I need the tube at the heart of a robot vacuum's main brush. It spins at about 1,230 rpm with 0.05 N m, and 0.25 N m when a rug corner jams it.

Measure from the middle of its length.
- End caps seat at ±70 mm. Each has a spigot 15.9 mm in diameter and 5 mm long, and two opposite keys 2.9 mm wide and 2.4 mm deep, reaching out to 18 mm diameter. They are cemented in.
- Four TPE blades are moulded onto the tube, with tips on a 38.4 mm diameter. They form a chevron, twisting 70 degrees from the middle to each end.
- Between the blades run four matching rows of nylon tufts, 24 to a row at 5.2 mm pitch. Each tuft is 1.85 mm thick and stapled in.

The TPE must not leak inside during moulding. Yearly need is 60,000.

Torque hardly matters here: 0.25 N m stresses the thinnest section by under 1 MPa. The tube is sized to hold tufts and to stand the pressure of moulding the blades. It is ABS, 20 mm outside, with a wall of 3.4 mm in the middle and 2.8 mm near the ends.

The bore widens towards both ends, so a tapered core pulls out of each side. The last 5.5 mm opens to 16 mm for the cap's spigot. A slot 3.1 mm wide takes the keys and stops short of the outside, so the surface stays whole.

The tufts need 96 holes pointing every way round the tube, which no simple mould can form. The tufting machine drills them, 1.8 mm wide for a tight fit, right through the wall.

It also drills 32 blind holes along the blades' lines. These fill with TPE and lock the blades. They stop about 0.8 mm or more short of the bore, so nothing leaks in.

The part in CadQuery (millimetres):

```python
"""Roller core."""

import math
import cadquery as cq

ROLLER_L = 140.0
CORE_R = 10.0
TWIST = 70.0
ROWS = 4
BLADE_END, FIRST_ROW, BRISTLE_PITCH, BRISTLES = ROLLER_L / 2 - 0.2, 90 - TWIST, 5.2, 12
TUFT_HOLE = 1.8
TUFT_DEEP = 4.5
KEY_DEEP = 1.6


def slope(height, angle):
    return height * math.tan(math.radians(angle))


def row_places(offset, step=1):
    """Places (angle, z) along the chevron rows; offset is 0 under the blades and 0.5 between them."""
    levels = [BRISTLE_PITCH * (k + 0.5) for k in range(0, BRISTLES, step)]
    return [
        (FIRST_ROW + 360 * (row + offset) / ROWS + TWIST * z / BLADE_END, side * z)
        for row in range(ROWS)
        for z in levels
        for side in (1, -1)
    ]


def radial(angle, z):
    """A place on the roller's axis whose z points outward."""
    return cq.Location((0, 0, z), (0, 0, 1), angle) * cq.Location((0, 0, 0), (0, 1, 0), 90)


BRISTLE_PLACES, KEY_PLACES = row_places(0.5), row_places(0, 3)


def blade_keys():
    """The drilled blind holes that the blades' material fills."""
    r, floor = TUFT_HOLE / 2, CORE_R - KEY_DEEP
    key = (
        cq.Workplane("XZ")
        .polyline([(0, floor - slope(r, 31)), (r, floor), (r, CORE_R + 0.4), (0, CORE_R + 0.4)])
        .close()
        .revolve(360, (0, 0), (0, 1))
        .val()
    )
    return [key.moved(radial(*place)) for place in KEY_PLACES]


def core_tube():
    """Along z from its middle. Each end has two opposite notches for its cap's keys."""
    half = ROLLER_L / 2
    end = [(CORE_R - 2.8, half - 7), (CORE_R - 2, half - 5.5), (CORE_R - 2, half), (CORE_R, half)]
    tube = (
        cq.Workplane("YZ")
        .polyline([(CORE_R - 3.4, 0), *end, *[(r, -z) for r, z in reversed(end)]])
        .close()
        .revolve(360, (0, 0), (0, 1))
    )
    notches = (
        cq.Workplane("XY", origin=(0, 0, half - 2.6))
        .circle(CORE_R - 0.9)
        .extrude(2.6)
        .intersect(cq.Workplane("XY").box(30, 3.1, 2 * ROLLER_L))
    )
    return tube.cut(notches).cut(notches.mirror("XY"))


def make_roller_core():
    hole = (
        cq.Workplane("XY", origin=(0, 0, CORE_R - TUFT_DEEP))
        .circle(TUFT_HOLE / 2)
        .extrude(TUFT_DEEP + 1)
        .val()
    )
    holes = [hole.moved(radial(*place)) for place in BRISTLE_PLACES]
    drills = cq.Compound.makeCompound(holes + blade_keys())
    return core_tube().cut(cq.Workplane(obj=drills))


result = make_roller_core()
```
